A hatch in the back of a drone's fuselage needs something to sit on. The skin is only 0.9 thick, crowned by about 12 mm across the opening, and the opening is 124 wide by 132 long with 20 mm corners. The hatch is 1.6 thick and flush with the skin; its two bosses, 12 across, stand on the centre line 57 ahead of and behind the middle, with their undersides 5.5 below the outer surface, and each takes an M3 screw that needs an insert 4 across and 6 long. This support stays in the aircraft, stiffens the cut edge, and must leave a way of at least 85 by 100 for a hand. Petrol vapour and engine vibration are normal there. One per aircraft, 40 a year.

The support must match the skin's crown from inside, so I print it in nylon, which also stands petrol. It is bonded to the skin.

It is a ring that reaches 7 beyond the opening and 7 into it. The outer 7 is the glue land and stiffens the cut edge. The inner 7 is the hatch's ledge, set 1.9 below the outer surface so that a 1.6 hatch has 0.3 to spare. The ring goes down to 6.1 below the surface, which makes the ledge 4.2 thick.

At each screw a round lug, 19 across, reaches inward. A pocket of 13 takes the 12 boss, with a wall of 3 round it, and the lug goes on 8 below the seat, enough for a 6 long insert. The hole for the insert is 3.7 across, 0.3 less than the insert. In a hole of 4, as wide as the insert itself, an insert set in by heat would find nothing to grip and the screw could pull it out. The insert's maker gives the exact size, and the hole is checked against it before the part is printed.

The window inside the ledge is 110 by 118. Between the lugs 95 remain, so a hand passes.

The model, in CadQuery:

```python
"""Upper service frame. Bonded behind the opening: a ledge for the hatch, and two lugs bored for inserts.

Drawn where it lies in the aircraft: x across, y aft, z up. The middle of the opening is at x = 0, y = 412; the skin's outer surface is there at z = 254.
"""

import math
import cadquery as cq

BOND = 0.12  # epoxy line between a skin and what it lies on
LEAN = math.tan(math.radians(3))  # draft at the rim of a shell
POD_ROWS = ((-922, 0, 110, 110), (-897, 44, 73, 130), (-827, 76, 49, 159), (-700, 102, 29, 192), (-520, 119, 18, 223), (-300, 122, 15, 239),
            (-80, 120, 16, 248), (150, 118, 18, 253), (320, 116, 23, 255), (500, 112, 38, 253))
POD_MID, POD_UPPER, POD_LOWER, POD_WALL = 110, 2.8, 2.2, 0.9
SERVICE_YS, SERVICE_WIDTH = (346, 478), 124
SERVICE_R = 20
SERVICE_WALL = 1.6
SERVICE_RIM = (7, 4.5)
SERVICE_SCREW_IN = 9
SERVICE_SEAT = 5.5
SERVICE_BOSS = 6
INSERT_HOLE = 3.7  # for a heat-set insert 4 across, which needs plastic to grip


def through(xs, ys, x):
    """The value at x on a smooth curve through the points, which never overshoots them."""
    rates = [(d - c) / (b - a) for a, b, c, d in zip(xs, xs[1:], ys, ys[1:])]
    slopes = [rates[0], *(2 * p * q / (p + q) if p * q > 0 else 0 for p, q in zip(rates, rates[1:])), rates[-1]]
    k = min(max(sum(a <= x for a in xs) - 1, 0), len(rates) - 1)
    h = xs[k + 1] - xs[k]
    t = (x - xs[k]) / h
    return (1 + 2 * t) * (1 - t) ** 2 * ys[k] + t * (1 - t) ** 2 * h * slopes[k] + t * t * (3 - 2 * t) * ys[k + 1] + t * t * (t - 1) * h * slopes[k + 1]


def station(y, inset=0.0):
    """Half width, depth and height of the hull's section, inset under its skin."""
    nose = POD_ROWS[0][0]
    roots = [math.sqrt(row[0] - nose) for row in POD_ROWS]
    outlines = ([row[1] for row in POD_ROWS], [POD_MID - row[2] for row in POD_ROWS], [row[3] - POD_MID for row in POD_ROWS])
    sizes, after = ([through(roots, line, math.sqrt(at - nose)) for line in outlines] for at in (y, y + 0.001))
    slopes = [(b - a) / 0.001 for a, b in zip(sizes, after)]
    return [r - inset * math.hypot(1, s) for r, s in zip(sizes, slopes)]


def bow(width, rise, power, mid, steps=24):
    """Half a rounded section as (x, z), from +x over the top, or under the bottom if rise is negative."""
    points = []
    for k in range(steps + 1):
        c, s = math.cos(math.pi * k / steps), abs(math.sin(math.pi * k / steps))
        r = (abs(c) ** power + s ** power) ** (-1 / power)
        points.append(((width - LEAN * abs(rise) * r * s) * r * c, mid + rise * r * s))
    return points


def spline(points, y):
    return cq.Edge.makeSpline([cq.Vector(x, y, z) for x, z in points], parameters=list(range(len(points))))


def oval(y, inset):
    """The outline of the hull's section at y, inset under its skin."""
    width, depth, height = station(y, inset)
    return cq.Wire.assembleEdges([spline(bow(width, height, POD_UPPER, POD_MID), y), spline(bow(width, -depth, POD_LOWER, POD_MID), y)])


def service_body(inset, past=12, count=5):
    start, end = SERVICE_YS[0] - past, SERVICE_YS[1] + past
    ys = [start + (end - start) * k / (count - 1) for k in range(count)]
    return cq.Workplane(obj=cq.Solid.makeLoft([oval(y, inset) for y in ys]))


def service_prism(grow=0.0):
    front, back = SERVICE_YS
    return (
        cq.Workplane("XY", origin=(0, (front + back) / 2, POD_MID))
        .rect(SERVICE_WIDTH + 2 * grow, back - front + 2 * grow)
        .extrude(200)
        .edges("|Z")
        .fillet(SERVICE_R + grow)
    )


def service_seats():
    """Where the bosses of the hatch lie on its frame."""
    front, back = SERVICE_YS
    return [(0, y, POD_MID + station(y)[2] - SERVICE_SEAT) for y in (front + SERVICE_SCREW_IN, back - SERVICE_SCREW_IN)]


reach, thickness = SERVICE_RIM
seats = cq.Workplane("XY").pushPoints(service_seats())
ledge = service_body(SERVICE_WALL + 0.3, 14)
room = (
    service_body(SERVICE_WALL + thickness, 13)
    .union(service_prism(-reach))
    .cut(seats.cylinder(16, SERVICE_BOSS + 3.5))
)
frame = (
    service_body(POD_WALL + BOND)
    .intersect(service_prism(reach))
    .cut(service_prism().cut(ledge))
    .cut(room)
    .cut(seats.cylinder(10, SERVICE_BOSS + 0.5, centered=(True, True, False)))
    .cut(seats.cylinder(20, INSERT_HOLE / 2))
)

result = frame
```
